A small indoor robot runs on two wheels and a front ball castor. This part carries the castor, closes the foot of the frame above it, and keeps things taller than 8 mm from the ball. One is needed a year.

Datum: the middle of the axle, x to the rear, y to the right, in mm.

- Castor: 18 cup at (-124, 0) with a 22 flange below; load up to 6 N. The ball reaches 6.5 below this part's underside.
- Two 3 thick brackets stand on top, at y 17.4 to 20.4 and -34 to -31. They reach forward to x = -120 and -109. Each has a 12 long tab centred at x = -84.
- A 3 thick web stands at x -59 to -56, with a 12 long tab centred at y = -6.
- A screw with a 5.6 head, above at (-66.5, 0), is driven from below.
- Ahead of x = -110, an arm's rails pass at y = ±37. Its head begins at x = -205.

The outline is flat and only one is needed, so it is laser-cut from 3 mm birch plywood, which also glues well to the frame.

Ahead of the castor the plate ends in a V. Its notch lies at x = -153 and its tips at x = -174. The prongs span 60 mm, nearly three times the castor's flange, and stay 7 mm inside the rails. The underside runs 6.5 mm above the floor, so anything 8 mm tall meets the V before the ball.

The castor sits in an 18.2 mm hole with at least 7 mm of wood round it. Its 6 N acts 15 mm ahead of the shorter bracket. There the plate is 61 mm wide, so the bending stress is about 90 N mm / 92 mm³ = 1 MPa.

Three slots, 12.2 × 3.2 mm, take the tabs with 0.2 mm play. An 8 mm hole passes the screwdriver and the screw's head.

The part in CadQuery (millimetres):

```python
"""Gathering fork. A V that keeps tall things from the front castor. Its shank is the foot of the front brackets.

The origin is straight below the middle of the axle, level with the fork's underside; z is up.
"""

import cadquery as cq

PLY = 3
PLAY = 0.2  # of a tab, pin or cup in its laser-cut hole
TAB = 12
HORN_TOP = 16.6
CASTOR_CUP = 18
FRONT_CASTOR_X = -124
FORK_NOTCH = -153
FORK_PRONG = [(-141, 7), (-162, 30), (-174, 25)]
ARM_X = -100
RAIL_Y = 37  # inner face of both rails
SERVO_BRACKET_Y = RAIL_Y - HORN_TOP - PLY
PIVOT_BRACKET_Y = -34
FRONT_WEB_X = -59
FRONT_TAB_X, FRONT_WEB_TAB_Y = -84, -6
BRIDGE_X = (-68, 96)
BRIDGE_LEG_X = (BRIDGE_X[0], BRIDGE_X[1] - PLY)
BRIDGE_SCREWS = [(x + PLY / 2, 0) for x in BRIDGE_LEG_X]  # driven from below; only the first is above the fork
DRIVER_WAY = 8


def round_corners(plate, points, radius):
    corners = [plate.edges(cq.selectors.NearestToPointSelector((*p, PLY / 2))).val() for p in points]
    return plate.newObject(corners).fillet(radius)


def mirrored(point):
    return (point[0], -point[1])


back, left, right = FRONT_WEB_X + 7, PIVOT_BRACKET_Y - 3, SERVO_BRACKET_Y + 7
neck, tip = FORK_PRONG[0][0], FORK_PRONG[-1]
fork = (
    cq.Workplane("XY")
    .polyline([(back, left), (back, right), (neck, right), *FORK_PRONG, (FORK_NOTCH, 0),
               *[mirrored(p) for p in FORK_PRONG[::-1]], (ARM_X - 9, left)])
    .close()
    .extrude(PLY)
)
fork = round_corners(fork, [(back, left), (back, right), (neck, right)], 4)
fork = round_corners(fork, [tip, mirrored(tip)], 1)

openings = (
    cq.Workplane("XY")
    .pushPoints([(FRONT_TAB_X, y + PLY / 2) for y in (SERVO_BRACKET_Y, PIVOT_BRACKET_Y)])
    .rect(TAB + PLAY, PLY + PLAY)
    .pushPoints([(FRONT_WEB_X + PLY / 2, FRONT_WEB_TAB_Y)])
    .rect(PLY + PLAY, TAB + PLAY)
    .pushPoints([(FRONT_CASTOR_X, 0)])
    .circle((CASTOR_CUP + PLAY) / 2)
    .pushPoints(BRIDGE_SCREWS[:1])
    .circle(DRIVER_WAY / 2)
    .extrude(PLY)
)

result = fork.cut(openings)
```
